Below the cutting area of a laser machine, glowing slag and small parts fall through an opening in the steel deck into a drawer. The opening's rear edge needs a guard that also turns scrap inward.

Datum: deck top (z 0), rear edge of the opening (y 0, inward positive) and its middle (x 0), in mm.

- The deck is 30 thick, its opening 776 wide. Its rear edge has M6 threads at x ±250, z -15.
- The guards on both sides are 3 thick. They hang upright to z -40, then lean inward by 45 over a drop of 90. This one must follow them and not touch them.
- The drawer's rim is at z -274.
- A granite slab lies above, with an opening 780 wide and corners of radius 20. The guard is fitted and replaced through it.
- The cutting beam stays at least 286 from the rear edge.
- One per machine, 200 a year. No press tools.

Slag burns and wears this piece, so it is a cheap sheet that two screws release: 3 mm DC01, laser cut, bent once and blackened. Paint would burn.

The upper strip is 38 mm high and covers the deck's edge. It ends 2 mm below the deck's top. At z -40 the sheet bends inward and runs 45 mm in over 90 mm of drop, like its neighbours. That slope has a tangent of 2, far above the friction of steel on steel, so scrap slides off instead of piling up.

The sheet is 752 mm wide. That leaves 12 mm to the opening at each end, room for the side guards' 3 mm, and it passes the slab's 780 mm. Because the side guards lean in too, the sloping part is cut to a mitre at both ends. With square ends it would run into them.

Two 6.6 mm holes take M6 screws, which are reached from inside the opening.

The model, in FreeCAD:

```python
"""Hopper end. Origin as in the brief, but y points the other way: inward is -y here."""

import math
import FreeCAD as App
import Part
from FreeCAD import Vector

NY = Vector(0, -1, 0)
CLEARANCE = {2.5: 2.9, 3: 3.4, 4: 4.5, 5: 5.5, 6: 6.6, 8: 9, 10: 11, 16: 18}

DECK_T = 30
OPENING_X = 390
HOPPER_T, HOPPER_TOP, HOPPER_KNEE, HOPPER_RUN, HOPPER_DROP = 3, -2, -40, 45, 90
HOPPER_SCREWS = [Vector(x, 0, -DECK_T / 2) for x in (-250, 250)]
DECK_OPENING_X = OPENING_X - 2

half = DECK_OPENING_X

low, edge = HOPPER_KNEE - HOPPER_DROP, half - 4 * HOPPER_T
along = Vector(0, HOPPER_RUN, HOPPER_DROP).normalize()
normal = Vector(0, -HOPPER_DROP, HOPPER_RUN).normalize()
start, run = -5 * HOPPER_T, math.hypot(HOPPER_RUN, HOPPER_DROP)

# Sheet folded at the knee, with an inside radius of one thickness
bend = math.atan2(HOPPER_RUN, HOPPER_DROP)
inner, outer = HOPPER_T, 2 * HOPPER_T
centre = Vector(-edge, -outer, HOPPER_KNEE + outer * math.tan(bend / 2))


def on_bend(r, angle):
    return centre + Vector(0, r * math.cos(angle), -r * math.sin(angle))


face_low = Vector(-edge, -HOPPER_RUN, low)
back_low = face_low + normal * HOPPER_T
face_top = Vector(-edge, 0, HOPPER_TOP)
back_top = Vector(-edge, -HOPPER_T, HOPPER_TOP)

section = Part.Wire([
    Part.LineSegment(face_low, on_bend(outer, bend)).toShape(),
    Part.Arc(on_bend(outer, bend), on_bend(outer, bend / 2), on_bend(outer, 0)).toShape(),
    Part.LineSegment(on_bend(outer, 0), face_top).toShape(),
    Part.LineSegment(face_top, back_top).toShape(),
    Part.LineSegment(back_top, on_bend(inner, 0)).toShape(),
    Part.Arc(on_bend(inner, 0), on_bend(inner, bend / 2), on_bend(inner, bend)).toShape(),
    Part.LineSegment(on_bend(inner, bend), back_low).toShape(),
    Part.LineSegment(back_low, face_low).toShape(),
])
sheet = Part.Face(section).extrude(Vector(2 * edge, 0, 0))

# Slanted ends of the slope
for s in (-1, 1):
    outline = [(s * edge, start), (s * edge, start - run), (s * (edge - HOPPER_RUN), start - run)]
    points = [Vector(u, 0, HOPPER_KNEE) + along * v - normal * (2 * HOPPER_T) for u, v in outline]
    corner = Part.Face(Part.makePolygon(points + points[:1]))
    sheet = sheet.cut(corner.extrude(normal * (4 * HOPPER_T)))

for p in HOPPER_SCREWS:
    sheet = sheet.cut(Part.makeCylinder(CLEARANCE[6] / 2, HOPPER_T, p, NY))

result = sheet.removeSplitter()
Part.show(result)
```
